Outer skin over the nose, top and rear of a low outdoor patrol robot. Datum: the ground under the middle of the wheel axle.
- Side plates, outer faces 550 mm apart, end 210 behind the axle; upright tail walls then close in at 23.2° each. Floor frame underside: 132 high.
- The nose stays inside the 550 mm tyres (axle 275 high). The rear may reach 550 behind the axle.
- A level top at 421 carries a 152 mm camera centred 32 behind (25 cable hole, three M4 on 84), a 56 mm antenna 150 behind (16.2 hole), light bar brackets on M6 at 256 either side, 145 ahead, and a 12.2 gland hole 75 left, 130 ahead.
- A battery 242 wide and 92 high, underside at 156, slides out level to the rear. A sealed hatch on M5 screws covers its opening.
- Rain and hosing; 100 a year.

Water stands on the top, so I want no seam there. One 2 mm sheet of 5052-H32 runs from the lower nose edge to the lower rear edge. It is laser cut and folded four times at 4 mm inside radius, twice the thickness. At 100 a year this needs no special tool.

The level deck runs from 180 ahead of the axle to 210 behind, which takes the bracket feet and the antenna. The foremost fold lies 252 ahead and 310 high. That is 254 mm from the axle, 21 inside the tyre.

Behind the deck the sheet slopes down 20° to an edge 505 behind the axle, then tucks under by 19°. Its sides narrow to 302 mm at that edge, to follow the tail walls. The hatch opening is 248 × 107 mm: 3 mm clear on each side of the battery, with its sill just under the battery's underside. Ten 6.4 mm holes round it take clinch nuts for the M5 screws.

The part in CadQuery (millimetres):

```python
"""Hood."""

from math import atan2, cos, degrees, dist, radians, sin, tan
import cadquery as cq

BODY_W = 550
DECK_Z = 421
CHIN, NOSE, BROW, SHOULDER, TAIL = (-190, 131), (-252, 310), (-180, DECK_Z), (210, DECK_Z), (505, 311)
HEEL = (443, CHIN[1])  # the rear wall tucks under like the nose
PROFILE = [CHIN, NOSE, BROW, SHOULDER, TAIL, HEEL]
TAIL_W = 302
SHEET = 2
HOOD_BEND = 4  # inside radius
TAPER = 23.2  # angle at which the tail walls close in
HEEL_W = BODY_W - 2 * (HEEL[0] - SHOULDER[0]) * tan(radians(TAPER))
ANTENNA_Y, ANTENNA_HOLE = 150, 16.2  # on the deck close behind the dome, facing the sky
HATCH_AT, HATCH_OPENING, HATCH_R, HATCH_LAND, HATCH_SCREWS_ACROSS = 112, (248, 107), 8, 22, 4  # its middle lies so far below the tail edge
CLEAR = {3: 3.4, 4: 4.5, 5: 5.5, 6: 6.6, 8: 9}  # ISO 273 medium
CLINCH = {4: (5.4, 7.9, 2), 5: (6.4, 8.7, 2), 6: (8.7, 11, 4)}  # self-clinching nuts: shank, body, height
LAMP_Y = -145
LAMP_BODY_L = 496
LAMP_CAP_L = 16
LAMP_BOSS_L = 5
LAMP_OUTLET = (75, 15)
BRACKET_X = LAMP_BODY_L / 2 + LAMP_CAP_L + LAMP_BOSS_L + SHEET  # outer face
BRACKET_BOLT = 15
GLAND_HOLE = 12.2
CAMERA_Y = 32
CAMERA_PCD = 84
CAMERA_HOLE = 25


def circle_of(pcd, count, start=0):
    return [(pcd / 2 * cos(radians(start + 360 * k / count)), pcd / 2 * sin(radians(start + 360 * k / count))) for k in range(count)]


def grid(pitch, x=0, y=0):
    """The corners of a hole pattern about (x, y); two holes if one pitch is 0."""
    return sorted({(x + a * pitch[0] / 2, y + b * pitch[1] / 2) for a in (-1, 1) for b in (-1, 1)})


def turn_at(a, b, c):
    """Degrees that a path turns at b, positive to the left."""
    return (degrees(atan2(c[1] - b[1], c[0] - b[0]) - atan2(b[1] - a[1], b[0] - a[0])) + 180) % 360 - 180


def offset_path(path, t):
    """An open path moved by t to its right."""
    normals = [((b[1] - a[1]) / dist(a, b), (a[0] - b[0]) / dist(a, b)) for a, b in zip(path, path[1:])]
    pairs = zip([normals[0], *normals], [*normals, normals[-1]])
    return [tuple(p[i] + t * (m[i] + n[i]) / (1 + m[0] * n[0] + m[1] * n[1]) for i in (0, 1)) for p, (m, n) in zip(path, pairs)]


SLOPE_L, REAR_L = dist(SHOULDER, TAIL), dist(TAIL, HEEL)
TAIL_SETBACK = (HOOD_BEND + SHEET) * tan(radians(-turn_at(SHOULDER, TAIL, HEEL) / 2))
CAMERA_SCREWS = [(x, CAMERA_Y + y) for x, y in circle_of(CAMERA_PCD, 3, 90)]
BRACKET_BOLTS = [(side * (BRACKET_X - BRACKET_BOLT), LAMP_Y) for side in (1, -1)]
GLAND_AT = (LAMP_OUTLET[0], LAMP_Y + LAMP_OUTLET[1])
DECK_HOLES = [(0, CAMERA_Y, CAMERA_HOLE), (0, ANTENNA_Y, ANTENNA_HOLE), (*GLAND_AT, GLAND_HOLE), *[(*p, CLEAR[4]) for p in CAMERA_SCREWS],
              *[(*p, CLINCH[6][0]) for p in BRACKET_BOLTS]]
HATCH_PITCH = [side + HATCH_LAND for side in HATCH_OPENING]
HATCH_SCREWS = grid((HATCH_PITCH[0], 0)) + [(HATCH_PITCH[0] * (k / (HATCH_SCREWS_ACROSS - 1) - 0.5), y) for k in range(HATCH_SCREWS_ACROSS) for _, y in grid((0, HATCH_PITCH[1]))]


def facet(a, b):
    """The hood's outer face from profile point a to b: x across, y along it, z outward."""
    return cq.Plane(origin=(0, *a), xDir=(1, 0, 0), normal=(0, a[1] - b[1], b[0] - a[0]))


# the bent sheet: its outer face follows the profile
inside = offset_path(PROFILE, SHEET)
hood = (
    cq.Workplane("YZ", origin=(-BODY_W / 2, 0, 0))
    .polyline([*inside, *PROFILE[::-1]])
    .close()
    .extrude(BODY_W)
)
for path, radius in ((inside, HOOD_BEND), (PROFILE, HOOD_BEND + SHEET)):
    bends = [hood.edges(cq.selectors.NearestToPointSelector((0, *p))).val() for p in path[1:-1]]
    hood = hood.newObject(bends).fillet(radius)

# the tail narrows
slope_trim = (
    cq.Workplane(facet(SHOULDER, TAIL))
    .workplane(offset=1)
    .polyline([(BODY_W / 2, 0), (BODY_W, 0), (BODY_W, SLOPE_L + 1), (TAIL_W / 2, SLOPE_L + 1), (TAIL_W / 2, SLOPE_L - TAIL_SETBACK)])
    .close()
    .extrude(-1 - HOOD_BEND - SHEET)
)
hood = hood.cut(slope_trim).cut(slope_trim.mirror("YZ"))

rear = cq.Workplane(facet(TAIL, HEEL)).workplane(offset=1)
rear_trim = (
    rear.polyline([(TAIL_W / 2, 0), (BODY_W, 0), (BODY_W, REAR_L + 1), (HEEL_W / 2, REAR_L + 1), (HEEL_W / 2, REAR_L), (TAIL_W / 2, TAIL_SETBACK)])
    .close()
    .extrude(-2 - SHEET)
)
hood = hood.cut(rear_trim).cut(rear_trim.mirror("YZ"))

# hatch opening and its screws
hatch = rear.center(0, HATCH_AT)
opening = hatch.rect(*[side - 2 * HATCH_R for side in HATCH_OPENING]).offset2D(HATCH_R).extrude(-2 - SHEET)
screws = hatch.pushPoints(HATCH_SCREWS).circle(CLINCH[5][0] / 2).extrude(-2 - SHEET)
hood = hood.cut(opening).cut(screws)

deck = cq.Workplane("XY", origin=(0, 0, DECK_Z))
for x, y, d in DECK_HOLES:
    hood = hood.cut(deck.pushPoints([(x, y)]).circle(d / 2).extrude(-SHEET))

result = hood
```
